- The turning member of a servo motor's spring-applied holding brake. With power off it must hold 0.637 Nm.
- Datum: rear face of the fixed plate in front of the disc, z rearward.
- Fixed plate: 2.8 mm thick, bore Ø30.
- Moving plate behind, bore Ø16. Springs press it forward with 96 N.
- Three posts limit the room outside to radius 19.25.
- Hub on the shaft: 20 mm square, corners R3, full size from z −4.6 to 1.8, with a lead-in up to z 2.6. The disc must slide on it.
- The plates' spacing is set to each measured disc, up to 3.5 mm thick, with 0.12 mm of free gap.
- Turns at up to 6000 rpm when released; engages at standstill. Warm, dry, no oil.
- 30,000 a year.

A phenolic friction compound lets lining and carrier be one piece. It is pressed hot from a weighed charge. Both faces are then turned, since thickness sets the gap, and the square is broached.

The disc is 36.5 across, which clears the posts by 1 mm. It rubs between radius 15 and 18.25, about 16.7 on average. Two faces hold 2 × 0.35 × 96 × 0.0167 = 1.12 Nm, and 0.67 Nm if friction falls to 0.21. On the rear face a relief 0.3 deep inside Ø30 keeps contact to the same ring as the front.

The disc is 3 mm thick, but the hub's full square enters it by only 1.8. A boss of Ø29, 2 mm long, stands forward into the fixed plate's bore and brings the bearing length to 3.3 mm after its lead-in. 

The hole is 20.12, so the disc slides freely. The price is a little rock when braked.

The part in FreeCAD (millimetres):

```python
"""Friction disc. It bears on a ring at its rim. Its faces are finished after moulding, since its thickness sets the brake's gap, and its hole is broached."""

import math
import FreeCAD as App
import Part
from FreeCAD import Vector

LEAD_IN = 0.5
DRAFT = 1
DISC_D = 36.5
DISC_T = 3
DISC_PLAY = 0.12
DISC_BOSS = (29, 2)
DISC_RELIEF = 0.3  # inside the friction ring
FIXED_BORE = 30
HUB_FLATS = 20
HUB_CORNER = 3


def slope(angle):
    return math.tan(math.radians(angle))


def half_section(*points):
    """(radius, z) corners of a turned shape."""
    corners = [Vector(r, 0, z) for r, z in points]
    return Part.Face(Part.makePolygon(corners + corners[:1]))


(boss, long), hole = DISC_BOSS, HUB_FLATS + DISC_PLAY
outer, ring_r, floor = DISC_D / 2, FIXED_BORE / 2, DISC_T - DISC_RELIEF

section = half_section((0, -long), (boss / 2, -long), (boss / 2, 0), (outer, 0), (outer - DISC_T * slope(DRAFT), DISC_T),
                       (ring_r, DISC_T), (ring_r - DISC_RELIEF, floor), (0, floor))
disc = section.revolve(Vector(0, 0, 0), Vector(0, 0, 1), 360)

# Square hole with rounded corners
broach = Part.makeBox(hole, hole, 2 * DISC_T, Vector(-hole / 2, -hole / 2, -DISC_T))
uprights = [e for e in broach.Edges if abs(e.Vertexes[0].Z - e.Vertexes[-1].Z) > DISC_T]
disc = disc.cut(broach.makeFillet(HUB_CORNER, uprights))

# Lead-in around the hole, on the boss's end
mouth = [e for e in disc.Edges if e.Length < hole and all(abs(v.Z + long) < 1e-5 for v in e.Vertexes)]
disc = disc.makeChamfer(LEAD_IN, mouth)

result = disc
Part.show(result)
```
